Background: a lift's steel mast ends in an open tube, and the plate that carries the ball screw and its drive must sit on top of it.

Measured from the tube's middle, front to rear and then sideways:
- The tube is 100 x 250 mm outside, with 5 mm walls and 10 mm corner radii.
- Four M10 screws come down through the drive plate at -24 and +26 mm, 95 mm either side. They reach 15 mm below that plate.
- Two 6 mm dowels, at +1 mm and 75 mm either side, keep the plate's place once the screw runs true.
- The screw pulls down with up to 4 kN, 85 mm in front of the middle.
- The upper face must be square to the guide rails.
- Needed: 200 a year.

This part turns a tube's end into a machined seat. A laser-cut S235 plate with the tube's own outline, 100 x 250 mm with 10 mm corners, welds on all round and leaves no ledge.

It is 15 mm thick when finished, because the M10 screws get that much thread, one and a half diameters. The screw's pull acts 35 mm in front of the tube, so it tries to lift the plate's rear: 4 kN x 35 mm = 140 N m. That loads each rear screw with about 0.8 kN, little for an M10.

The upper face is milled after welding, since heat would pull a finished face out of square. Threads follow then. The dowel holes are reamed to 5.98 mm together with the drive plate, for a press fit where the ball screw runs freely.

The part in build123d (millimetres):

```python
"""Mast cap."""

from types import SimpleNamespace as Sizes
from build123d import *

PULL_DOWEL = Sizes(d=6, over=0.01, hole=5.98, thread=4, deep=6)  # ISO 8735, m6, with a thread to pull it by; its hole is reamed for a press fit
COLUMN = Sizes(side=160, wall=5, corner=10, bottom=385, head=20, gap=8)  # the gap in the roof takes the welding scatter of cabinet and mast
CARRIAGE = Sizes(t=14, stock=15, seat=60, half=135, bottom=300, high=310)
BLOCK = Sizes(z=(347, 563), high=40, gap=5.5, wide=48, long=84, steel=58, holes=35)
RAIL_BAR = Sizes(wide=30, high=30, shoulder=4)
MAST = Sizes(deep=100, wide=250, wall=5, corner=10, top=1165, cap=15, cap_stock=20)
HEAD_SCREWS = [(x, y) for x in (190, 240) for y in (-95, 95)]
HEAD_DOWELS = [(215, y) for y in (-75, 75)]  # reamed with the mast's cap once the screw runs true
CARRIAGE_X = COLUMN.side / 2 + CARRIAGE.t  # the seats of the rail blocks, milled after welding
RAIL_X = CARRIAGE_X + BLOCK.high
MAST_X = RAIL_X + RAIL_BAR.high


def holes_at(d, points):
    with Locations(*[tuple(p)[:2] for p in points]):
        Circle(d / 2, mode=Mode.SUBTRACT)


MAST_MIDDLE = MAST_X + MAST.deep / 2

with BuildPart() as cap:
    with BuildSketch():
        RectangleRounded(MAST.deep, MAST.wide, MAST.corner)
        holes_at(10, [(x - MAST_MIDDLE, y) for x, y in HEAD_SCREWS])
        holes_at(PULL_DOWEL.hole, [(x - MAST_MIDDLE, y) for x, y in HEAD_DOWELS])
    extrude(amount=MAST.cap)

result = cap.part
```
